A mower's cutter motor (54 mm across, 58 long) hangs in this part and moves with it through 40 mm of cutting height, wet grass below and dry electronics above. With the blades at zero, the motor's face lies at +36, with a 22 mm pilot and four M4 threads on a 34 mm circle; a guard screws on at +24 by six 2.9 mm screws on a 52.6 mm circle, and between the two a rubber flange, 1.6 mm thick from radius 30.5 outward, must be squeezed to 1.3. The part slides in a fixed tube 72 mm high, 66.6 mm in bore at its foot and opening 0.6° a side, whose foot is 40 to 80 mm above the blades. Three slots in it, 4.7 mm wide at the bottom, stop rotation, and ramps at radius 37.9 to 41.6 carry the 12 N from below at +104.4. Motor torque peaks at 0.3 N m; 150,000 a year.

The shape that follows is a deep cup, moulded in PP with 30% glass, which stays stiff beside a warm motor and takes up no water.

Its outside is 67 mm at the top and has the tube's own 0.6° of draft. The gap is therefore even along the tube: 0.2 mm a side at the lowest setting and 0.6 at the highest. The wall runs up to +120, far above the motor, to guide well and to reach the ramps.

Three lugs near the top pass through the slots. They are 4.2 mm wide with round undersides that ride on the ramps, and each carries only 4 N.

The floor is 3 mm thick. A groove for a 42 mm O-ring lies outside the motor's screws, so water that follows their threads stays out. Below, six bosses end at +24 for the guard, while the rim stops at +25.3. That step leaves the rubber 1.3 mm, a squeeze of 0.3 mm.

The model, in CadQuery:

```python
"""Motor carrier."""

import math
import cadquery as cq

WALL = 3.0
DRAFT = 1.0
FINE_DRAFT = 0.6
SMALL_PILOT, SMALL_BOSS = 2.3, 6.6
DRUM_OUT_R = 41.6
RAMPS = 3
CUP_R, CUP_FOOT, CUP_FLOOR, CUP_TOP, LUG_AT, LUG_R = 33.5, 24, 36, 120, 106.5, 2.1
CUTTER_PILOT_D = 22
CUTTER_SCREW_R = 17
GUARD_SCREW_R = 26.3
CUTTER_RING_D = 42
GUARD_SCREWS = 6
BOOT_CUFF_T = 1.6
BOOT_SQUEEZE = 0.3


def slope(angle):
    return math.tan(math.radians(angle))


def polar(radius, angle):
    return radius * math.cos(math.radians(angle)), radius * math.sin(math.radians(angle))


def turned(points):
    """A section of (radius, z), revolved about z."""
    return cq.Workplane("XZ").polyline(points).close().revolve(360, (0, 0, 0), (0, 1, 0))


def post(d, root, tip, draft=DRAFT):
    """A round boss or core pin along z, d across at its root and narrower at its tip."""
    return turned([(0, root), (d / 2, root), (d / 2 - abs(tip - root) * slope(draft), tip), (0, tip)])


def cutter_screws():
    return [polar(CUTTER_SCREW_R, 90 * k) for k in range(4)]


def guard_screws():
    return [polar(GUARD_SCREW_R, 360 / GUARD_SCREWS * (k + 0.5)) for k in range(GUARD_SCREWS)]


def outside(z):
    return CUP_R - (CUP_TOP - z) * slope(FINE_DRAFT)


rim, ceiling = CUP_FOOT + BOOT_CUFF_T - BOOT_SQUEEZE, CUP_FLOOR - WALL
carrier = turned([
    (CUTTER_PILOT_D / 2 + 0.1, ceiling),
    (outside(rim) - WALL, ceiling),
    (outside(rim) - WALL + 0.15, rim),
    (outside(rim), rim),
    (CUP_R, CUP_TOP),
    (CUP_R - WALL, CUP_TOP),
    (outside(CUP_FLOOR) - WALL, CUP_FLOOR),
    (CUTTER_PILOT_D / 2 + 0.1, CUP_FLOOR),
])

# groove of the O-ring under the motor, outside its screws
r = CUTTER_RING_D / 2
carrier = carrier.cut(
    turned([(r - 0.1, CUP_FLOOR), (r + 2.7, CUP_FLOOR), (r + 2.65, CUP_FLOOR - 1.5), (r - 0.05, CUP_FLOOR - 1.5)])
)

# lugs that run in the fixed tube's slots and ride on the ramps
flare = LUG_R + (CUP_TOP - LUG_AT) * slope(FINE_DRAFT)
finger = (
    cq.Workplane("YZ")
    .workplane(offset=CUP_R - 1.5)
    .moveTo(LUG_R, LUG_AT)
    .lineTo(flare, CUP_TOP)
    .lineTo(-flare, CUP_TOP)
    .lineTo(-LUG_R, LUG_AT)
    .threePointArc((0, LUG_AT - LUG_R), (LUG_R, LUG_AT))
    .close()
    .extrude(12)
    .intersect(post(2 * DRUM_OUT_R + 0.6, CUP_TOP, LUG_AT - 4))
)
for k in range(RAMPS):
    carrier = carrier.union(finger.rotate((0, 0, 0), (0, 0, 1), 360 / RAMPS * k))

boss = post(SMALL_BOSS + 0.6, ceiling + 1, CUP_FOOT)
pilot = post(SMALL_PILOT + 0.1, CUP_FOOT, ceiling, 0.5)
for x, y in guard_screws():
    carrier = carrier.union(boss.translate((x, y, 0))).cut(pilot.translate((x, y, 0)))

carrier = carrier.cut(
    cq.Workplane("XY").workplane(offset=ceiling).pushPoints(cutter_screws()).circle(4.5 / 2).extrude(WALL)
)

result = carrier
```
